A finger presses this rocker to lift a rubber cap off a pump's air vent. Measure from the pivot: up the barrel, and in toward it or out from it.

- Pivot: 2.45 mm holes in two springy walls, 8.55 mm apart inside and 10.85 mm outside.
- Cap: 8 mm across, 7.2 mm long without its conical tip; it closes on a face 18.6 mm down and 1.6 mm in, and must lift at least 1.5 mm.
- Spring: 4.4 mm outside, seated 44.5 mm up and 5.6 mm in; 3.2 N at 12.8 mm long, 0.49 N/mm. A 2.6 mm post inside it ends 2.4 mm out, and may serve as the stop.
- Barrel surface: 5.9 mm in. The channel runs from 4 mm down to 50.4 mm up.
- Finger force: no more than 8 N.
- It is removed by hand before steaming at 121 °C.
- 100,000 a year.

The spring's place and the cap's give arms of 44.5 and 18.6 mm, so 3.2 N becomes 7.7 N on the vent. A pocket with its floor 7.2 mm out gives the spring its 12.8 mm. The floor meets the post after 6 degrees; the cap has then lifted 1.9 mm, and a finger over the spring pushes 5.5 N.

The spring bends the lever all the time, so it has three ribs of 1.4 mm and a belly that deepens them round the pivot. I still expect it to bow by about 0.5 mm.

Stubs of 2.2 mm span 10.1 mm. They enter each wall by 0.8 mm and are bevelled on the leading side, so they snap in. Their backs are square, so a straight pull won't free them; about 15 N sideways at the cup springs one wall off its stub, and the lever comes out by hand.

The cap is squeezed into a 7.6 mm cup, 5.4 mm deep; a groove down its side lets the trapped air out. Injection moulded polypropylene suits this, with grooves, pocket and cup all open toward the barrel.

The part in CadQuery (millimetres):

```python
"""Lever."""

import math

import cadquery as cq

DRAFT = 1
CHANNEL_Z = 24
PIVOT_Z = 28
PIVOT_D = 2.2
VENT_Z = 9.4
LEVER_W, LONG_ARM, SHORT_ARM = 7.8, 49, PIVOT_Z - VENT_Z
LEVER_DEPTH, LEVER_SLOPE, LEVER_R = 6.6, 3, 0.6
RIB_T = 1.4
STUB_SPAN, STUB_LEAD = 10.1, 0.8  # the stubs end short of flush, so that the walls can spring over them
BELLY_H, BELLY_L = 2.2, 38  # the ribs are deepest at the pivot
LEVER_WALL = 1.4
CUP_D = 10.4
CUP_L = 7.2
HUB_D, HUB_W, CUP_DEPTH, CUP_BORE = 3.6, 8.3, 5.4, 7.6
BLEED_W, BLEED_DEPTH = 1, 0.5  # lets the air out from under the cap
SPRING_ARM, POCKET, POCKET_DEPTH = 44.5, 5, 7.2


def side(x, z=0):
    """A workplane that faces -x at height z; its own x runs across the pump, its y upward."""
    return cq.Workplane(cq.Plane(origin=(x, 0, z), xDir=(0, -1, 0), normal=(-1, 0, 0)))


def within_back(wall=0):
    """The space in front of the lever's sloping back, less a wall."""
    return (
        side(-LEVER_DEPTH)
        .transformed(rotate=(LEVER_SLOPE, 0, 0))
        .workplane(offset=-wall)
        .rect(4 * LONG_ARM, 4 * LONG_ARM)
        .extrude(-4 * LEVER_DEPTH)
    )


groove_w = (LEVER_W - 3 * RIB_T) / 2
groove_from, groove_to = CUP_BORE / 2 + RIB_T - SHORT_ARM, SPRING_ARM - POCKET / 2 - RIB_T

# arm, its back sloping outward toward the thumb
arm = (
    side(0, (LONG_ARM - SHORT_ARM) / 2)
    .rect(LEVER_W, LONG_ARM + SHORT_ARM)
    .extrude(2 * LEVER_DEPTH, taper=DRAFT)
    .intersect(within_back())
    .faces("<X")
    .edges()
    .fillet(LEVER_R)
)

# belly, inside the channel
belly_profile = (
    cq.Workplane("XZ")
    .polyline([(0, CHANNEL_Z - PIVOT_Z), (BELLY_H, -HUB_D / 2), (BELLY_H, HUB_D / 2), (0, BELLY_L)])
    .close()
    .extrude(LEVER_W, both=True)
)
belly = (
    cq.Workplane("YZ")
    .rect(LEVER_W, 2 * LONG_ARM)
    .extrude(BELLY_H, taper=DRAFT)
    .intersect(belly_profile)
)

# hub, and the stubs that snap into the channel's walls, bevelled on the side that leads
bevel = (
    cq.Workplane("XY")
    .polyline([
        (PIVOT_D / 2 - STUB_LEAD, STUB_SPAN / 2),
        (PIVOT_D / 2, STUB_SPAN / 2 - STUB_LEAD),
        (PIVOT_D, STUB_SPAN / 2),
    ])
    .close()
    .extrude(PIVOT_D, both=True)
)
stubs = (
    cq.Workplane("XZ")
    .circle(PIVOT_D / 2)
    .extrude(STUB_SPAN / 2, both=True)
    .cut(bevel)
    .cut(bevel.mirror("XZ"))
)
hub = cq.Workplane("XZ").circle(HUB_D / 2).extrude(HUB_W / 2, both=True)

# cup for the vent cap
cup = (
    side(0, -SHORT_ARM)
    .circle(CUP_D / 2)
    .extrude(CUP_L, taper=DRAFT)
    .faces("<X")
    .edges()
    .fillet(LEVER_R)
)
bore = side(0, -SHORT_ARM).circle(CUP_BORE / 2).extrude(CUP_DEPTH, taper=DRAFT)
bleed_l = CUP_BORE / 2 + BLEED_DEPTH
bleed = (
    side(0, -SHORT_ARM)
    .center(-bleed_l / 2, 0)
    .rect(bleed_l, BLEED_W)
    .extrude(CUP_DEPTH, taper=DRAFT)
)

lever = arm.union(belly).union(stubs.union(hub)).union(cup).cut(bore).cut(bleed)

# two grooves leave three ribs, tied across between the stubs; a pocket holds the spring
for low, high in ((groove_from, -RIB_T / 2), (RIB_T / 2, groove_to)):
    grooves = (
        side(BELLY_H, (low + high) / 2)
        .rarray(groove_w + RIB_T, 1, 2, 1)
        .rect(groove_w, high - low)
        .extrude(2 * LEVER_DEPTH, taper=DRAFT)
        .intersect(within_back(LEVER_WALL))
    )
    lever = lever.cut(grooves)

pocket_mouth = POCKET + 2 * POCKET_DEPTH * math.tan(math.radians(DRAFT))
pocket = side(0, SPRING_ARM).rect(pocket_mouth, pocket_mouth).extrude(POCKET_DEPTH, taper=DRAFT)

result = lever.cut(pocket)
```
